- Twelve small lamps show the shutter time in a camera finder. They shine level toward the rear; this part turns their light up into the prism, at the front edge of the picture.
- Frame of reference: centre line x, finder front face y, plane 1.4 below the underside of the finder's bottom plate z (mm).
- Lamps: in a row on the rear face of a circuit board at y 8, z 5.4, within x ±18. They stand up to 1 mm off the board. The board reaches x ±20.5 there, from z 4 to z 10.
- Prism: its base is at z 11 and starts at y 10.
- Picture: starts at y 10.5; cover no more than 2 mm of it.
- Floor of the housing below: z 3.7.
- No load but its own weight in 30 g shocks. Dry and closed in.
- Yearly need: 10,000.

Light has to turn through 90 degrees in a space a few millimetres deep. A clear bar with a 45 degree face does this without silvering: acrylic reflects totally beyond about 42 degrees, so light close to the lamps' axis turns upward. Rays that dip more than about 4 degrees below the axis leak out and are lost.

The bar is 40.6 mm long, 2.3 mm deep and 2.1 mm high, and one piece serves all twelve lamps. Its slanted face is 1.8 mm high, with the lamps' axis 0.7 mm above its lower edge. The bar ends at y 11.5, so it covers 1 mm of the picture.

Two feet, 1.6 mm wide, stand outside the row. They hold the entry face 1.2 mm off the board, clear of the lamps, and give an area for glue away from the light. The piece is injection moulded, with polished steel for the entry face, the mirror and the top face, where the light leaves.

CAD program (CadQuery, mm):

```python
"""Light guide. Its 45 degree face mirrors the lamps up into the prism, along the front edge of the field."""

import cadquery as cq

BLOCK_Y = 7.2
GUIDE_Y = (9.2, 11.5)
GUIDE_Z = (4.7, 6.8)
GUIDE_HALF = 20.3
BOARD_T = 0.8

(y0, y1), (z0, z1), mirror_h = GUIDE_Y, GUIDE_Z, 1.8
tab_w = 1.6
tab_y = BLOCK_Y + BOARD_T

guide = (
    cq.Workplane("YZ")
    .polyline([(y0, z0), (y1 - mirror_h, z0), (y1, z0 + mirror_h), (y1, z1), (y0, z1)])
    .close()
    .extrude(GUIDE_HALF, both=True)
)
tabs = (
    cq.Workplane("XY", origin=(0, 0, z0))
    .pushPoints([(side * (GUIDE_HALF - tab_w / 2), (tab_y + y0) / 2) for side in (-1, 1)])
    .rect(tab_w, y0 - tab_y)
    .extrude(z1 - z0)
)

result = guide.union(tabs)
```
